Visitors look at, lean on and knock against the front of this exhibition robot's chest, which also frames its screen. Datum: the robot's mounting face and vertical axis.
- Screen: module 126.5 x 100 x 6 mm behind a 1.5 mm window of the same outline, visible area 113 x 85, centred 256 mm up. A rear bracket holds it, with holes at 69 mm to each side and 40 mm above and below centre.
- Back shell: meets this part on the plane through the axis, with four M4 screws at 116 mm to each side, 204 up, and at 98 mm, 352 up.
- Shoulder collars: bonded on at 124 mm either side.
- Waist: a spigot 269 mm wide, up to 188 mm.
- Neck: a turning 40 mm post leaves through the top, 377 mm up.
- Within 80 mm of the centre line, frame and leads reach 72 mm forward.
- Ten a year; the styling may still change.

Ten a year with styling still open does not pay for a mould, so the shell is printed in resin, filled and painted. The wall is 3 mm, curved in both directions, which stiffens it against leaning.

The screen seats from behind. A thick pad is fused to the wall, and the opening is 113 x 85 mm with a 2 mm lip in front of the window. Outside, the recess slopes more below than above. Ledges above and below locate the module, and four 10 mm bosses take bonded M3 inserts for the bracket.

Four 13 mm bosses run back to the joint plane with holes for M4 inserts, so the back shell comes off while this one keeps its threads. They stand outside the frame's zone. At the top, a 48 mm opening leaves 4 mm round the neck post. The side edges are plain cuts at 124 mm for bonding, and the foot slips over the waist's spigot.

The model, in CadQuery:

```python
"""Chest front."""

import math
import cadquery as cq

SHOULDER_Z = 300
WALL = 3
CHEST = [(183, 138, -101, 93), (215, 141, -105, 96), (260, 142, -106, 98), (305, 142, -105, 97), (335, 140, -100, 94),
         (355, 134, -89, 86), (368, 124, -73, 74), (377, 106, -50, 55)]
PANEL_X = 124                          # the collars are bonded to the chest here
TORSO_FULL = 2.6                       # 2 is an ellipse
COLLAR_D, COLLAR_X, COLLAR_BLEND = 138, 161, 6
WAIST_EDGE = 1.2                       # radius on the outer edge of the foot, at the waist
SCREEN_W, SCREEN_H, SCREEN_Z, SCREEN_Y = 113, 85, 256, -90
SCREEN_BEVEL = (9, 5, 11)              # side, top and bottom of the recess, over its depth
INSERT_HOLE = {3: 4.1, 4: 5.1}


def oval(w, y0, y1, z):
    """Closed curve from -w to w and y0 to y1, widest at y = 0."""
    points, steps = [], range(12, 60)
    for k in steps:
        t = 2 * math.pi * k / 48
        c, s = math.cos(t), math.sin(t)
        r = (abs(c) ** TORSO_FULL + abs(s) ** TORSO_FULL) ** (-1 / TORSO_FULL)
        points.append(cq.Vector(w * r * c, (y1 if s >= 0 else -y0) * r * s, z))
    return cq.Wire.assembleEdges([cq.Edge.makeSpline(points, periodic=True, parameters=[*steps, steps[0] + 48])])


def even(rows, count):
    """Rows at even steps, on curves that pass through the given ones and never overshoot them."""
    steps = [math.hypot(b[0] - a[0], max(abs(v - u) for u, v in zip(a[1:], b[1:]))) for a, b in zip(rows, rows[1:])]
    rates = [[(v - u) / h for u, v in zip(a, b)] for a, b, h in zip(rows, rows[1:], steps)]
    slopes = [rates[0], *([2 * p * q / (p + q) if p * q > 0 else 0 for p, q in zip(a, b)] for a, b in zip(rates, rates[1:])), rates[-1]]
    out = []
    for i in range(count):
        s, k = i * sum(steps) / (count - 1), 0
        while k < len(steps) - 1 and s > steps[k]:
            s, k = s - steps[k], k + 1
        t, h = s / steps[k], steps[k]
        out.append([(1 + 2 * t) * (1 - t) ** 2 * a + t * (1 - t) ** 2 * h * p + t * t * (3 - 2 * t) * b + t * t * (t - 1) * h * q
                    for a, b, p, q in zip(rows[k], rows[k + 1], slopes[k], slopes[k + 1])])
    return out


def inset(rows, wall, inward):
    """Rows of the room behind a wall; inward: the way each column moves."""
    out = []
    for k, r in enumerate(rows):
        a, b = rows[max(k - 1, 0)], rows[min(k + 1, len(rows) - 1)]
        out.append([r[0], *(r[i] + way * wall * math.hypot(1, (b[i] - a[i]) / (b[0] - a[0])) for i, way in enumerate(inward, 1))])
    return out


def torso_loft(rows, wall=0, low=0, high=0, count=14):
    """Body through torso rows; low and high move its end faces."""
    rows = inset(even(rows, count), wall, (-1, 1, -1))
    rows[0][0] += low
    rows[-1][0] += high
    return cq.Workplane(obj=cq.Solid.makeLoft([oval(w, y0, y1, z) for z, w, y0, y1 in rows]))


NECK_DECK_Z = 350
DECK_T = 12
NECK_DECK_TOP = NECK_DECK_Z + DECK_T
POST_D = 40
LCD, WINDOW_T, LCD_SCREWS, LCD_SEAT = (126.5, 100, 6), 1.5, (69, 40), SCREEN_Y + 2
LCD_BACK = LCD_SEAT + WINDOW_T + LCD[2]
SHELL_SCREWS = [(s * x, z) for s in (1, -1) for x, z in ((116, 204), (98, 352))]


def collar(side, d, start, end):
    """A shoulder collar, or the room inside it."""
    plane = cq.Plane(origin=(side * start, 0, SHOULDER_Z), xDir=(0, 0.6, -0.8), normal=(side, 0, 0))
    return cq.Workplane(plane).circle(d / 2).extrude(end - start)


def chest_shell():
    shell = torso_loft(CHEST).edges("<Z").fillet(WAIST_EDGE)
    for s in (1, -1):
        shell = shell.union(collar(s, COLLAR_D, 105, COLLAR_X))
    # the seams between the collars and the chest
    shell = (
        shell.edges()
        .filter(lambda e: abs(e.Center().x) > 100 and e.geomType() not in ("LINE", "CIRCLE"))
        .fillet(COLLAR_BLEND)
    )
    below_top = cq.Workplane(origin=(0, 0, CHEST[-1][0] - WALL - 200)).box(400, 400, 400)
    shell = shell.cut(torso_loft(CHEST, WALL, -1, 0).intersect(below_top))
    for s in (1, -1):
        shell = shell.cut(collar(s, COLLAR_D - 2 * WALL, 100, COLLAR_X + 1))
    return shell.cut(cq.Workplane(origin=(0, 0, NECK_DECK_TOP)).circle(POST_D / 2 + 4).extrude(30))


def chest_middle():
    """Bosses are trimmed to this body, which ends inside the wall."""
    return torso_loft(CHEST, WALL / 2, 0.5, -1)


side, top, bottom = SCREEN_BEVEL
front = cq.Workplane(origin=(0, -200, 100)).box(2 * PANEL_X, 200, 300, centered=(True, False, False))
shell = chest_shell().intersect(front)

lcd_back = cq.Workplane("XZ", origin=(0, LCD_BACK, SCREEN_Z))
lcd_screws = (2 * LCD_SCREWS[0], 2 * LCD_SCREWS[1], 2, 2)
bosses = (
    cq.Workplane(origin=(0, LCD_SEAT - 15, SCREEN_Z))
    .box(SCREEN_W + 2 * side + 16, 30, LCD[1] + 14)
    .union(lcd_back.rarray(*lcd_screws).circle(5).extrude(30))
    .union(cq.Workplane("XZ").pushPoints(SHELL_SCREWS).circle(6.5).extrude(120))
    .intersect(chest_middle())
)
shell = shell.union(bosses)

# ledges above and below the screen
ledges = (
    cq.Workplane(origin=(0, LCD_SEAT - 1, SCREEN_Z))
    .pushPoints([(0, 0, s * (LCD[1] / 2 + 1.55)) for s in (1, -1)])
    .box(90, LCD_BACK - LCD_SEAT + 0.5, 2.5, centered=(True, False, True))
)
shell = shell.union(ledges)

recess = (
    cq.Workplane("XZ", origin=(0, SCREEN_Y, SCREEN_Z))
    .rect(SCREEN_W, SCREEN_H)
    .workplane(offset=20)
    .center(0, 0.7 * (top - bottom))
    .rect(SCREEN_W + 4 * side, SCREEN_H + 1.4 * (top + bottom))
    .loft()
)
window = cq.Workplane(origin=(0, SCREEN_Y, SCREEN_Z)).box(SCREEN_W, LCD_SEAT - SCREEN_Y, SCREEN_H, centered=(True, False, True))
shell = shell.cut(recess).cut(window)

shell = (
    shell
    .cut(lcd_back.rarray(*lcd_screws).circle(INSERT_HOLE[3] / 2).extrude(7))
    .cut(cq.Workplane("XZ").pushPoints(SHELL_SCREWS).circle(INSERT_HOLE[4] / 2).extrude(10))
)

result = shell
```
